Inside an optical module this part holds a fibre ferrule and catches the cable's MPO plug; sizes are in mm from the middle of the ferrule's face, x rearward. The ferrule is 6.4 x 2.5 and 8 long, its last 2 being 7 x 3, and a loose plate 6.4 x 4.8 x 0.3 must drop in behind it from above to back it against 11.8 N; the plug, with its key up, has ridges 9.54 wide over a neck of 8.44 that are caught at x -8.3, and may be tugged with 50 N. The housing offers a mouth 12.9 x 7.9, a slot 12.8 x 9.06 from x -0.05 to 1.65 with its upper corners filled by 1.4, and behind it a bay 10.4 x 5.2; 200,000 are needed a year.

Sprung hooks, a close bore and heat up to a switch's limits suit injection-moulded PBT with 30% glass.

A flange 12.4 x 8.9 and 1.2 thick sits in the housing's slot, with room to be set lengthwise before it is bedded. Its upper corners are cut by 1.4, so it seats only with the keyway up.

The hooks stand 8.5 apart and spread by 0.52 a side as the ridges pass. They are 1.25 thick at the root and thinner toward the tip, so the strain stays below 1.5 x 1.25 x 0.52 / 8.8² = 1.3%. Slots through the flange let two blades of the rear mould half form the catches.

The bore has 0.08 of play a side and a shoulder for the ferrule's step. Two windows take the plate, with 0.15 behind it for epoxy and a lead-in on the upper one. Guides and keyway open in funnels 1.5 long.

CAD program (FreeCAD, mm):

```python
"""MPO receptacle. MPO adapter; the origin is the middle of the ferrule's face"""

import math

import FreeCAD as App
import Part
from FreeCAD import Vector

DRAFT = 0.6
PLAY = 0.08
CATCH, BARB_GAP, BARB_H = 8.3, 8.5, 2.4  # the hooks' catch before that face
MOUTH_H = 7.9
GUIDE_W = 9.8
GUIDE_H = 5.1
GUIDE_END = -5.2
KEYWAY = 2.6
FUNNEL_L, FUNNEL = 1.5, (0.55, 1.05)  # the guides' lead-in: its length, and how far it opens sideways and in height
FLANGE_X, FLANGE_W, FLANGE_H, SLEEVE_H, PORT_WALL = (0.2, 1.4), 12.4, 8.9, 4.9, 0.85  # a plug has 0.5 of overtravel before the flange
FLANGE_CUT = 1.4  # the upper corners are cut off, so that the port seats only with its keyway up
HOOK_INSIDE, HOOK_ROOT_H, HOOK_R = 4.95, 2.5, 0.4  # at the hooks' roots
HOOK_OUTSIDE, HOOK_NOSE = 5.6, 1.55  # under the plug's sleeve; the tip before the catch
MT_W = 6.4
MT_H = 2.5
MT_L = 8
MT_BACK = (2, 7, 3)
KEEPER_W, KEEPER_H, KEEPER_T = 6.4, 4.8, 0.3
KEEPER_PLAY, KEEPER_LEAD = 0.15, (0.25, 0.4)  # epoxy fills the play behind the keeper; the lead-in's width and depth
KEEPER_SLOT, KEEPER_SLOT_W = (MT_L - 1, MT_L + KEEPER_T + KEEPER_PLAY), KEEPER_W + 0.1  # the windows in the receptacle whose rear faces back the keeper


def block(x0, x1, y0, y1, z0, z1):
    return Part.makeBox(x1 - x0, y1 - y0, z1 - z0, Vector(x0, y0, z0))


def prism(points, direction):
    """A polygon extruded along a vector."""
    return Part.Face(Part.makePolygon(points + points[:1])).extrude(direction)


def mirrored(shape):
    """The same shape on the other side of the XZ plane."""
    return shape.mirror(Vector(0, 0, 0), Vector(0, 1, 0))


def rounded(x, w, h, r=0):
    """A rectangle with corner radius r."""
    corners = [(1, 1), (-1, 1), (-1, -1), (1, -1)]
    if not r:
        points = [Vector(x, sy * w / 2, sz * h / 2) for sy, sz in corners]
        return Part.makePolygon(points + points[:1])
    arcs = []
    for i, (sy, sz) in enumerate(corners):
        angles = [(i + step) * math.pi / 2 for step in (0, 0.5, 1)]
        arcs.append(Part.Arc(*[
            Vector(x, sy * (w / 2 - r) + r * math.cos(a), sz * (h / 2 - r) + r * math.sin(a))
            for a in angles
        ]))
    edges = []
    for arc, following in zip(arcs, arcs[1:] + arcs[:1]):
        edges.append(arc.toShape())
        edges.append(Part.LineSegment(arc.EndPoint, following.StartPoint).toShape())
    return Part.Wire(edges)


def drafted(x0, x1, w, h, r=0, draft=DRAFT):
    """A rectangular prism from x0 to x1 that narrows by the draft, or widens if it is negative."""
    d = abs(x1 - x0) * math.tan(math.radians(draft))
    return Part.makeLoft(
        [rounded(x0, w, h, r), rounded(x1, w - 2 * d, h - 2 * d, r - d if r else 0)], True
    )


bore, sleeve, tip = (MT_W + 2 * PLAY, MT_H + 2 * PLAY), BARB_GAP / 2 - 0.1, -CATCH - HOOK_NOSE
shoulder, end = MT_L - MT_BACK[0], KEEPER_SLOT[1] + 1.2

hook_slot = block(*FLANGE_X, sleeve, HOOK_INSIDE, -HOOK_ROOT_H / 2, HOOK_ROOT_H / 2)
half = [
    (FLANGE_W / 2, -FLANGE_H / 2),
    (FLANGE_W / 2, FLANGE_H / 2 - FLANGE_CUT),
    (FLANGE_W / 2 - FLANGE_CUT, FLANGE_H / 2),
]
flange = prism(
    [Vector(FLANGE_X[0], y, z) for y, z in half + [(-y, z) for y, z in reversed(half)]],
    Vector(FLANGE_X[1] - FLANGE_X[0], 0, 0),
)
flange = flange.makeFillet(
    0.3, [e for e in flange.Edges if abs(e.tangentAt(e.FirstParameter).x) > 0.9]
)
flange = (
    flange
    .cut(block(*FLANGE_X, -bore[0] / 2, bore[0] / 2, -bore[1] / 2, bore[1] / 2))
    .cut(hook_slot)
    .cut(mirrored(hook_slot))
)

# Sleeve for the ferrule. Its roof and floor run on, and the keeper locks the ferrule through their windows; the upper one leads it in
keeper_lead = prism(
    [
        Vector(KEEPER_SLOT[1] + x, -KEEPER_SLOT_W / 2, SLEEVE_H / 2 + z)
        for x, z in [(0, 0), (0, -KEEPER_LEAD[1]), (KEEPER_LEAD[0], 0)]
    ],
    Vector(0, KEEPER_SLOT_W, 0),
)
ferrule_sleeve = (
    drafted(FLANGE_X[1], end, 2 * sleeve, SLEEVE_H, 0.5)
    .cut(drafted(FLANGE_X[1], end, *bore, draft=-DRAFT))
    .cut(drafted(shoulder, end, FLANGE_W, MT_BACK[2] + PLAY, draft=-DRAFT))
    .cut(block(*KEEPER_SLOT, -KEEPER_SLOT_W / 2, KEEPER_SLOT_W / 2, -KEEPER_H, KEEPER_H))
    .cut(keeper_lead)
)

# Guides for the plug, the upper one parted by the keyway; guides and keyway open in funnels
funnel = Part.makeLoft(
    [
        rounded(GUIDE_END, GUIDE_W + 2 * FUNNEL[0], GUIDE_H + 2 * FUNNEL[1], 0.1 + FUNNEL[1]),
        rounded(GUIDE_END + FUNNEL_L, GUIDE_W, GUIDE_H, 0.1),
    ],
    True,
)
half = [(GUIDE_END, KEYWAY / 2 + FUNNEL[0]), (GUIDE_END + FUNNEL_L, KEYWAY / 2)]
keyway_funnel = prism(
    [Vector(x, y, 0) for x, y in half + [(x, -y) for x, y in reversed(half)]],
    Vector(0, 0, FLANGE_H),
)
keyway = drafted(FLANGE_X[0], GUIDE_END, KEYWAY, FLANGE_H, draft=-DRAFT)
keyway.translate(Vector(0, 0, FLANGE_H / 2))
guides = (
    drafted(FLANGE_X[0], GUIDE_END, GUIDE_W + 2 * PORT_WALL, MOUTH_H - 2 * PLAY, 1)
    .cut(drafted(FLANGE_X[0], GUIDE_END, GUIDE_W, GUIDE_H, draft=-DRAFT))
    .cut(drafted(FLANGE_X[0], GUIDE_END, FLANGE_W, BARB_H + 2, draft=-DRAFT))
    .cut(keyway)
    .cut(funnel)
    .cut(keyway_funnel)
)

# Hooks, thick at their rounded roots. The plug's sleeve rides over the bevelled tips and locks them; drawn back, it lets the slanted catch go
half = [(tip, BARB_H / 2 - 0.05), (FLANGE_X[0], HOOK_ROOT_H / 2), (FLANGE_X[0], BARB_H), (FLANGE_X[1], BARB_H)]
hook_side = prism(
    [Vector(x, 0, z) for x, z in half + [(x, -z) for x, z in reversed(half)]],
    Vector(0, FLANGE_W, 0),
)
roots = [
    e for e in hook_side.Edges
    if abs(e.CenterOfMass.x - FLANGE_X[0]) < 0.1 and abs(e.CenterOfMass.z) < HOOK_ROOT_H / 2 + 0.1
]
hook_side = hook_side.makeFillet(HOOK_R, roots)
hook = prism(
    [Vector(x, y, -BARB_H) for x, y in [
        (FLANGE_X[0], HOOK_INSIDE), (FLANGE_X[0], FLANGE_W / 2), (GUIDE_END - 0.3, HOOK_OUTSIDE + 0.05), (tip + 0.3, HOOK_OUTSIDE),
        (tip, HOOK_OUTSIDE - 0.2), (tip, HOOK_OUTSIDE - 0.35), (-CATCH - 0.4, BARB_GAP / 2), (-CATCH - 0.25, BARB_GAP / 2),
        (-CATCH + 0.35, HOOK_INSIDE - 0.1),
    ]],
    Vector(0, 0, 2 * BARB_H),
).common(hook_side)

result = flange.fuse(ferrule_sleeve).fuse(guides).fuse(hook).fuse(mirrored(hook)).removeSplitter()
Part.show(result)
```
